The main half of a drive gearbox for a toy robot's boot, 200,000 a year, greased, indoors. Axle at x = y = 0; z runs along it.

- Axle: 3 mm, with a gear of 14 mm pitch diameter from z = -3.5 to 2.4 and a 5 mm collar from there to z = 3.4; wheel of 30 mm from z = 13.1. It carries up to 9.1 N.
- Three double gears, 7.5 mm long, largest wheel 14 mm pitch diameter, at x = 9.5, 19, 28.5, undersides z = -6.6, -9.8, -14.5. Their 2 mm pins end at z = 4.3, 1.5, -0.5.
- Motor at x = 38: can 20 mm, flats 15 mm apart across x, 25 mm long from z = -6 upward, rear nub 10 × 2, and beside it two solder tags at y = ±7, 2.4 mm long. Its pinion drives the third gear at module 0.5, so hold it true at the shaft's end.
- Cover: meets you at z = -9; 5.5 mm posts at (-11.7, 0) and (51.2, 0) reach z = -2, screws 2.6 × 10 from your side.
- Boot: 2.7 mm pegs at (19, -12.4), from z = ±9 inward, and at (58.8, 0), from z = -9.

Motor, axle and gears all load along z, so one ABS tub with 1.6 mm walls, moulded along z, can hold every seat. That keeps the centre distances in one piece of steel.

The motor's cup is the hard part. Drafted at 0.6° over 25 mm, it would leave about 0.36 mm on each side at the shaft's end, a large share of a module 0.5 tooth. So the cup is drafted, but four narrow ribs without draft stand in it with 0.01 mm of play and centre the can. The two on the flats stand 4.5 mm off centre, clear of the neighbouring gear pin.

Inside the tub the cup's wall follows its outline, 1.5 mm thick at the mouth and 1.7 mm at the roof, and the four corners round it open into the tub. A plain square block would be solid there, up to 3.9 mm thick beside 1.6 mm walls, and would sink and pull the cup out of true. Where the cup's wall runs into the tub's sides, about 2.6 mm remains.

The model below still has two faults, which must go before the mould is cut. The lug at (19, -12.4) runs on over the tub's roof as a solid lump, 5.4 mm thick. Above z = 5.2 only a 6 mm ring round its hole may stay. The posts of the second and third gear are solid from the pin's seat to the roof, up to 3.8 mm thick, the third one against the cup. A 1.6 mm core must go on from each of these two seats to z = 3.6.

Posts of 3.9 mm hold the pins in 2.04 mm seats and end 0.15 mm above the gears. The axle runs in a 3.15 mm bore, 2.8 mm long, in a boss that ends at z = 12.8, 0.3 mm short of the wheel. At half of 9.1 N this is 0.5 MPa.

Screw wells take the cover's posts, and two lugs outside the tub take the boot's pegs.

The model, in build123d:

```python
"""Foot gear case."""

import math
from build123d import *

BOX_WALL = 1.6
DRAFT = 1
PIN_DRAFT = 0.6
BOX_CORNER = BOX_WALL / 2
ROOT_CORNER = 0.5
CLEAR_OF = 45  # a height above the whole case
SCREW_HOLE = 2.9
POST_D, WELL_D, WELL_BORE, SOCKET_DEPTH = 5.5, 8, 5.6, 1  # a post of one half enters the end of a screw well of the other
SEAT_THICK = 2.5  # under a screw's head
PIN_LENGTH = 16
PIN_SEAT = 2.04
PIN_POST = 3.9
LEAD_IN = 0.4  # at the mouth of a seat, where no other is given
MODULE = 0.5
PINION_TEETH = 10
WHEEL_TEETH = 28
WHEEL_FACE, PINION_FACE, GEAR_PLAY = 2.5, 5, 0.15
GEAR_LENGTH = WHEEL_FACE + PINION_FACE
CENTRES = MODULE * (PINION_TEETH + WHEEL_TEETH) / 2
MOTOR_D = 20
MOTOR_FLATS = 15
MOTOR_LENGTH = 25
MOTOR_NUB = (10, 2)
AXLE_HOLE = 3.15
AXLE_D = 3
FOOT_GEARS = ((CENTRES, -6.6), (2 * CENTRES, -9.8), (3 * CENTRES, -14.5))  # place and underside of each double gear
FOOT_PINS = (-11.7, -14.5, -16.5)  # where their pins start
FOOT_MOTOR = (4 * CENTRES, -6)
CUP_WALL, CUP_PLAY, CUP_RIB_PLAY, CUP_RIB_ASIDE = 1.15, 0.1, 0.01, 4.5
FOOT_BOX = ((-16.8, -9.6, 9), (26, -9.6, 3), (30, -11.8, 3), (47, -11.8, 3), (56, -4, 4), (56, 4, 4), (47, 11.8, 3), (30, 11.8, 3), (26, 9.6, 3), (-16.8, 9.6, 9))
FOOT_BOX_SEAM = -9
FOOT_BOX_MEET = -3
FOOT_BOX_TOP = 5.2
FOOT_BOX_SIDE = 12.8
FOOT_BOX_SCREWS = ((-11.7, 0), (51.2, 0))
FOOT_BOX_LUGS = ((19, -12.4), (58.8, 0))
LUG_PEG_D = 2.7


def polar(radius, angle, about=(0, 0)):
    return about[0] + radius * math.cos(math.radians(angle)), about[1] + radius * math.sin(math.radians(angle))


def outline(corners, z=0, inset=0):
    """A closed wire through corners (x, y) or (x, y, radius), moved inward by inset."""
    points = [Vector(*corner[:2], z) for corner in corners]
    hand = math.copysign(1, sum(a.cross(b).Z for a, b in zip(points, points[1:] + points[:1])))
    spots = []
    for k, corner in enumerate(corners):
        a, b = (points[k] - points[k - 1]).normalized(), (points[(k + 1) % len(points)] - points[k]).normalized()
        turn = math.atan2(a.cross(b).Z, a.dot(b))
        left = Vector(-a.Y - b.Y, a.X + b.X).normalized()
        tip = points[k] + left * (hand * inset / math.cos(turn / 2))
        if len(corner) > 2 and corner[2]:
            radius = corner[2] - inset * hand * math.copysign(1, turn)
            run = radius * abs(math.tan(turn / 2))
            spots.append((tip - a * run, tip + left * math.copysign(radius / math.cos(turn / 2) - radius, turn), tip + b * run))
        else:
            spots.append((tip,))
    edges = []
    for spot, following in zip(spots, spots[1:] + spots[:1]):
        if len(spot) > 1:
            edges.append(Edge.make_three_point_arc(*spot))
        if (following[0] - spot[-1]).length > 1e-4:
            edges.append(Edge.make_line(spot[-1], following[0]))
    return Wire(edges)


def slab(corners, z0, z1, draft=DRAFT, inset=0):
    """An outline, true to size at z0, drawn to z1 and narrowing on its way (widening, if the draft is negative)."""
    if not draft:
        return Solid.extrude(Face(outline(corners, z0, inset)), (0, 0, z1 - z0))
    return Solid.make_loft([outline(corners, z0, inset), outline(corners, z1, inset + abs(z1 - z0) * math.tan(math.radians(draft)))], ruled=True)


def level(shape, z):
    """The edges of a shape that lie at that height."""
    return shape.edges().filter_by(lambda edge: all(abs((edge @ t).Z - z) < 1e-3 for t in (0, 0.5, 1)))


def tub(corners, z0, z1, radius, draft=DRAFT, inset=0):
    """A slab with a radius round its far end."""
    solid = slab(corners, z0, z1, draft, inset)
    return solid.fillet(radius, level(solid, z1))


def rooted(feature, z, radius=ROOT_CORNER, way=1):
    """A boss, rib or wall with a radius round its root, where it runs up (way = 1) or down into a flat wall at that height."""
    size = feature.bounding_box()
    face, margin = z + way * radius / 50, radius + 0.2
    joined = feature + slab(box(size.min.X - margin, size.max.X + margin, size.min.Y - margin, size.max.Y + margin), face, face + way * 0.3, 0)
    return joined.fillet(radius, [edge for edge in level(joined, face) if size.min.X - 0.1 < edge.center().X < size.max.X + 0.1 and size.min.Y - 0.1 < edge.center().Y < size.max.Y + 0.1])


def peg(at, d, z0, z1, draft=DRAFT):
    """A round feature, d across at z0, narrowing toward z1 (widening, if the draft is negative)."""
    plane, length = Plane(origin=(*at, z0), x_dir=(0.6, 0.8, 0), z_dir=(0, 0, z1 - z0)), abs(z1 - z0)
    if not draft:
        return Solid.make_cylinder(d / 2, length, plane)
    return Solid.make_cone(d / 2, d / 2 - length * math.tan(math.radians(draft)), length, plane)


def box(x0, x1, y0, y1, radius=0):
    return [(x0, y0, radius), (x1, y0, radius), (x1, y1, radius), (x0, y1, radius)]


def strip(a, b, width, rounded=False):
    """The corners of a rib or slot from a to b."""
    angle = math.degrees(math.atan2(b[1] - a[1], b[0] - a[0]))
    reach, corner, radius = (width / math.sqrt(2), 135, width / 2) if rounded else (width / 2, 90, 0)
    return [(*polar(reach, angle + turn, end), radius) for end, turn in ((a, corner), (a, -corner), (b, corner - 180), (b, 180 - corner))]


def turned(points, axis=Axis.Z):
    """A solid of revolution from (radius, place along the axis) points."""
    plane = Plane(origin=axis.position, z_dir=axis.direction, x_dir=(0, 0, -1) if abs(axis.direction.Z) < 0.5 else (1, 0, 0))
    return Solid.revolve(Face(Wire.make_polygon([plane.from_local_coords((r, 0, along)) for r, along in points])), 360, axis)


def upright(at):
    return Axis((*at, 0), (0, 0, 1))


def bosses(spots, wells, meet=0, top=CLEAR_OF):
    """Screw wells that end at the height meet, or the posts that enter them."""
    return [peg(at, WELL_D, meet, top, -PIN_DRAFT) if wells else peg(at, POST_D, meet - SOCKET_DEPTH, top, -PIN_DRAFT) for at in spots]


def well_hole(at, meet=0, thick=SEAT_THICK):
    """The socket for a post, the screw's hole, and the well for its head."""
    socket, seat, flare = POST_D / 2 + 0.1, meet + SOCKET_DEPTH + thick, math.tan(math.radians(PIN_DRAFT))
    return turned([(0, meet - 1), (socket + 0.15, meet - 1), (socket, meet + SOCKET_DEPTH), (SCREW_HOLE / 2, meet + SOCKET_DEPTH), (SCREW_HOLE / 2, seat),
                   (WELL_BORE / 2, seat), (WELL_BORE / 2 + flare * (CLEAR_OF - seat), CLEAR_OF), (0, CLEAR_OF)], upright(at))


def seat_hole(at, d, mouth, floor, lead=LEAD_IN):
    """A straight hole with a lead-in at its mouth."""
    way, r = math.copysign(1, floor - mouth), d / 2
    return turned([(0, mouth - way * 0.1), (r + lead + 0.1, mouth - way * 0.1), (r, mouth + way * lead), (r, floor), (0, floor)], upright(at))


def pin_hole(at, face, floor):
    return seat_hole(at, PIN_SEAT, face, floor, 0.3)


def gear_post(at, face, way):
    """The post that carries one end of a gear's pin."""
    return peg(at, PIN_POST, face, way * CLEAR_OF, -DRAFT)


def motor_outline(at, play, corner=0):
    """Round the motor's can, with its flats across X."""
    x, y, r = MOTOR_FLATS / 2 + play, MOTOR_D / 2 + play, MOTOR_D / 2 + play
    with BuildSketch() as can:
        with Locations((at, 0)):
            Circle(r)
            Rectangle(2 * x, 2 * y + 1, mode=Mode.INTERSECT)
        if corner:
            fillet(can.vertices(), corner)
    return can.sketch.face()


def cup_ribs(at, mouth, end):
    """Four narrow ribs whose crests have no draft: they centre the motor's can at its shaft's end too. Those on its flats stand clear of the third gear's pin."""
    def rib(reach):
        stations = ((mouth + 0.1, 0.6, 0.02), (mouth + 1.3, 0, 0.05), (end + 1, 0, 0.35))
        return Solid.make_loft([outline([(reach + CUP_RIB_PLAY + back, -half), (reach + 0.9, -half - 0.5), (reach + 0.9, half + 0.5), (reach + CUP_RIB_PLAY + back, half)], z)
                                for z, back, half in stations], True)
    return [Pos(at, (CUP_RIB_ASIDE, 0)[k % 2]) * Rot(0, 0, 90 * k) * rib((MOTOR_FLATS, MOTOR_D)[k % 2] / 2) for k in range(4)]


def lug_hole(at, ends):
    """Drafted from the middle, as the foot's pegs are, with a lead-in at each end."""
    r = lambda z: (LUG_PEG_D - 0.03) / 2 + abs(z) * math.tan(math.radians(PIN_DRAFT))
    return [turned([(0, 0), (r(0), 0), (r(z), z - math.copysign(0.3, z)), (r(z) + 0.3, z), (0, z)], upright(at)) for z in ends]


at, face = FOOT_MOTOR
end, bulkhead = face + MOTOR_LENGTH + 0.1, FOOT_GEARS[-1][1] + GEAR_LENGTH + GEAR_PLAY
cup = lambda play, z0, z1, draft: Solid.make_loft([Pos(0, 0, z) * motor_outline(at, play + (z1 - z) * math.tan(math.radians(draft)), BOX_CORNER + play).outer_wire() for z in (z0, z1)], True)
ceiling, outside = FOOT_BOX_TOP - BOX_WALL, cup(CUP_PLAY + CUP_WALL, 0, end + BOX_WALL, DRAFT)
with BuildPart() as room:
    add(tub(FOOT_BOX, FOOT_BOX_SEAM - 1, ceiling, BOX_CORNER, inset=BOX_WALL))
    add(rooted(cup(2, bulkhead, ceiling + 1, -PIN_DRAFT), ceiling, BOX_CORNER), mode=Mode.SUBTRACT)  # the cup's wall, 1.5 at its mouth; the corners round it stay open
    for boss in (*bosses(FOOT_BOX_SCREWS, True, FOOT_BOX_MEET), *(gear_post((x, 0), under + GEAR_LENGTH + GEAR_PLAY, 1) for x, under in FOOT_GEARS)):
        add(rooted(boss, ceiling), mode=Mode.SUBTRACT)
    add(cup(CUP_PLAY, FOOT_BOX_SEAM - 1, end, PIN_DRAFT))
    add(cup_ribs(at, bulkhead, end), mode=Mode.SUBTRACT)
with BuildPart() as case:
    add([slab(FOOT_BOX, FOOT_BOX_SEAM, FOOT_BOX_TOP), peg((0, 0), 6.6, 4, FOOT_BOX_SIDE)])
    fillet(level(case, FOOT_BOX_TOP).filter_by(lambda edge: edge.is_closed), BOX_CORNER)
    add(rooted(outside, FOOT_BOX_TOP, BOX_CORNER, -1) & slab(FOOT_BOX, FOOT_BOX_SEAM, CLEAR_OF, inset=0.3))
    add(outside)
    for x, y in FOOT_BOX_LUGS:
        add(slab(strip((x, y), (x, y / 1.5) if y else (x - 3, y), 6, True), FOOT_BOX_SEAM, -FOOT_BOX_SEAM if y else FOOT_BOX_SEAM + 3))
    add(room.part, mode=Mode.SUBTRACT)
    add([*(well_hole(spot, FOOT_BOX_MEET) for spot in FOOT_BOX_SCREWS), seat_hole((0, 0), AXLE_HOLE, FOOT_BOX_SIDE - 2.8, 15, 0.2),
         peg((0, 0), AXLE_D + 0.9, FOOT_BOX_SIDE - 2.8, 0, -DRAFT), *(hole for spot in FOOT_BOX_LUGS for hole in lug_hole(spot, (FOOT_BOX_SEAM, -FOOT_BOX_SEAM))),
         *(pin_hole((x, 0), under + GEAR_LENGTH + GEAR_PLAY, start + PIN_LENGTH + 0.1) for (x, under), start in zip(FOOT_GEARS, FOOT_PINS)),
         peg((FOOT_GEARS[-1][0], 0), PIN_SEAT + 0.02, bulkhead + 3.5, bulkhead - 1, -DRAFT),  # the longest seat is drafted over its first half
         peg((at, 0), MOTOR_NUB[0] + 0.1, end - 1, end + 3, 0), slab(box(at - 1.2, at + 1.2, -8.4, 8.4), end - 1, end + 3, 0)], mode=Mode.SUBTRACT)

result = case.part
```
